In a hand-driven gas volume adjuster, 200 a year, a 64 mm long plunger slides 40 mm in a cylinder of 50 mm bore that holds dry gas from rough vacuum to 3 bar. Distances are back from the front of a 3 mm panel, on whose rear face the cylinder sits: the plunger's front face travels from 20 to 60 mm, its O-ring sits 57 mm behind that face in a 4 mm groove, and a keyway in its top, 51 mm long from the front face, takes the 5.5 mm tip of an M8 guide screw with a 13 mm locknut. A nose in front and an end cap behind each have three 4.5 mm holes on a 63 mm circle; the cap's 8 mm spigot stops the plunger at 124 mm, its O-ring and the plunger's measure up to 51.2 mm in their grooves before they enter, and the case's top is 66 mm above the axis.

The O-ring has to slide without leaking, so the bore is honed. The barrel is turned from 304 hollow bar, which does not rust in the unpainted bore.

It ends at 132 mm: the plunger's last position plus the cap's spigot. Pressure needs little wall, as 0.3 x 25/12.5 gives 0.6 MPa. The outside is 75 mm because the M4 threads in both ends lie in the wall, with about 4 mm of metal on either side. At 3 bar the cap pulls on its three screws with 590/3 = 197 N each.

The guide screw's hole is at 66 mm, where the keyway lies under it throughout the stroke. The O-ring's groove comes no nearer than 5 mm to that hole. A 20 mm spot face, 2 mm deep, gives the locknut a flat seat on the round.

A 3.5 mm hole at 15 mm, always ahead of the plunger, lets air in and out there. The rear mouth opens to 51.5 mm, so both O-rings enter without being cut.

The part in FreeCAD (millimetres):

```python
"""Barrel, stood on its rear end: z = 0 is the panel's front, z points forward and y to the case's top."""

import math

import FreeCAD as App
import Part
from FreeCAD import Vector

POINT = math.tan(math.radians(20)) / 2  # length of a 140 degree drill point, in diameters
BREAK = 0.5  # edge chamfer
PASSAGE = 3.5  # gas drillings
PANEL_T = 3.04
ADJUSTER_PCD = 63
ADJUSTER_D = 75
BARREL_BORE = 50
BARREL_END = -132
BARREL_LEAD_IN = 1.5
BARREL_TAP = (4, 0.7, 9.5)  # diameter, pitch, depth
GUIDE, GUIDE_TAP, GUIDE_SPOT = Vector(0, 35.5, -66), (8, 1.25, 13), 20
BREATHER = Vector(0, ADJUSTER_D / 2, -15)  # vents the room in front of the plunger

UP = Vector(0, 0, 1)
DOWN = Vector(0, 0, -1)
OUTWARD = Vector(0, 1, 0)
INWARD = Vector(0, -1, 0)


def circle_of(pcd, count, first):
    return [(pcd / 2 * math.cos(math.radians(a)), pcd / 2 * math.sin(math.radians(a)))
            for a in range(first, first + 360, 360 // count)]


def tapped(thread, start, direction):
    """A blind tapped hole, with its core drilled 1.6 pitches beyond the thread's end."""
    d, pitch, depth = thread
    core = round(d - pitch, 1)
    drilled = depth + 1.6 * pitch
    thread_hole = Part.makeCylinder(d / 2, depth, start, direction)
    core_hole = Part.makeCylinder(core / 2, drilled, start, direction)
    point = Part.makeCone(core / 2, 0, POINT * core, start + direction * drilled, direction)
    return thread_hole.multiFuse([core_hole, point]).removeSplitter()


NOSE_SCREWS = circle_of(ADJUSTER_PCD, 3, 30)

length = -PANEL_T - BARREL_END
bottom = Vector(0, 0, BARREL_END)

barrel = Part.makeCylinder(ADJUSTER_D / 2, length, bottom)
rims = [e for e in barrel.Edges if isinstance(e.Curve, Part.Circle)]
barrel = barrel.makeChamfer(BREAK, rims)

barrel = barrel.cut(Part.makeCylinder(BARREL_BORE / 2, length, bottom))
barrel = barrel.cut(Part.makeCone((BARREL_BORE + BARREL_LEAD_IN) / 2, BARREL_BORE / 2, BARREL_LEAD_IN, bottom))

for x, y in NOSE_SCREWS:
    barrel = barrel.cut(tapped(BARREL_TAP, Vector(x, y, -PANEL_T), DOWN))
    barrel = barrel.cut(tapped(BARREL_TAP, Vector(x, y, BARREL_END), UP))

barrel = barrel.cut(Part.makeCylinder(GUIDE_SPOT / 2, ADJUSTER_D, GUIDE, OUTWARD))
barrel = barrel.cut(Part.makeCylinder(GUIDE_TAP[0] / 2, GUIDE_TAP[2], GUIDE, INWARD))
barrel = barrel.cut(Part.makeCylinder(PASSAGE / 2, ADJUSTER_D / 2, BREATHER, INWARD))

result = barrel.removeSplitter()
Part.show(result)
```
